Each of the two fingers on a robot's cup gripper needs a soft, wet-proof grip face. Staff change it without tools, and never upside down.

Datum: the point at mid-height of the finger's flat inner face, level with the cup's axis. The face is 28 mm high and runs from 36 mm behind the datum to 21 mm in front. The finger is 11 mm thick. At the datum it has an oval through-hole, 16 mm long and 8 mm high, widened to 19 x 11 mm over the outer 3 mm. A round hole, 4 mm across and 5 mm deep, lies 8.5 mm above.

Cups are 65 to 95 mm across and widen upward by 13 mm a side per 100 mm. On an 81.8 mm cup the inner faces stand 46 mm from the cup's axis. Grip force is 50 N. Expect coffee, milk and washing. 400 a year.

Silicone grips a wet cup, stands washing and stretches enough to be buttoned into the finger. It is transfer-moulded, which forms pad, stud and peg in one piece.

A flat pad would let a round cup roll forward. This one has a shallow V, sloping 15° each way, so it touches the cup on two lines. On a 95 mm cup these lie 47.5 × sin 15° = 12.3 mm from the middle, inside the V's half length of 14 mm. Beyond the crests, 30° ramps guide the cup in.

The V leans with the cup's wall. At mid-height the pad is 4 mm thick in the hollow, and an 81.8 mm cup squeezes it by about 0.3 mm. The pad measures 42 x 24 mm, within the finger's face.

An oval stud fills the through-hole, 0.4 mm oversize. Its barbed head, 18 x 10 mm, snaps into the wider recess and ends below the surface. The 4 mm peg above fits only one way up.

The part in build123d (millimetres):

```python
"""Finger pad, drawn from the datum with y up and z into the finger. Its V leans like the cup's wall and touches it on two lines. The oval stud is buttoned through the finger; the peg fits only the right way up."""

import math
from build123d import *

KEEP = Mode.INTERSECT
DRAFT = 2
FINGER_IN = 46
FINGER_OUT = 57
PAD = (42, 24)
PAD_STUD = (16, 8)
PAD_HEAD, PAD_PEG = (19, 11, 3), (4, 4, 8.5)  # the finger's recess for the barb, which is drawn smaller; the key peg's diameter, length and height
PAD_VEE, PAD_CREST, PAD_RAMP = 15, 14, 30  # the hollow's slope and half length, and the slope of the ramps beyond it
CUP_TOP = 24
CUP_HIGH = 100
CUP_D = (62, 88)


def outline(points, radius=0):
    with BuildSketch() as sketch:
        with BuildLine():
            Polyline(*points, close=True)
        make_face()
        if radius:
            fillet(sketch.vertices(), radius)
    face = sketch.face()
    return face if face.normal_at().Z > 0 else -face


CUP_TAPER = (CUP_D[1] - CUP_D[0]) / 2 / CUP_HIGH
PAD_LEAN = CUP_TAPER / math.cos(math.radians(PAD_VEE))
PAD_THICK = FINGER_IN - (CUP_D[1] / 2 - CUP_TOP * CUP_TAPER - 0.3) / math.cos(math.radians(PAD_VEE))  # in the hollow; squeezed 0.3 by the cup

crest = PAD_THICK + PAD_CREST * math.tan(math.radians(PAD_VEE))
toe = PAD_CREST + (crest + 3) / math.tan(math.radians(PAD_RAMP))
with BuildPart() as pad:
    with BuildSketch():
        RectangleRounded(*PAD, 4)
    extrude(amount=-2 * crest, taper=DRAFT)
    vee = outline([(-toe, 3), (-PAD_CREST, -crest), (0, -PAD_THICK), (PAD_CREST, -crest), (toe, 3)])
    extrude(Plane.XZ * vee, PAD[1], dir=(0, 1, PAD_LEAN), both=True, mode=KEEP)
    with BuildSketch(Pos(0, PAD_PEG[2])):
        Circle(PAD_PEG[0] / 2)
    extrude(amount=PAD_PEG[1], taper=DRAFT)
    with BuildSketch():
        SlotOverall(PAD_STUD[0] + 0.4, PAD_STUD[1] + 0.4)
    extrude(amount=FINGER_OUT - FINGER_IN - PAD_HEAD[2], taper=0.6)
    with BuildSketch(Plane.XY.offset(FINGER_OUT - FINGER_IN - PAD_HEAD[2])):
        SlotOverall(PAD_HEAD[0] - 1, PAD_HEAD[1] - 1)
    extrude(amount=PAD_HEAD[2] - 0.5, taper=25)

result = pad.part
```
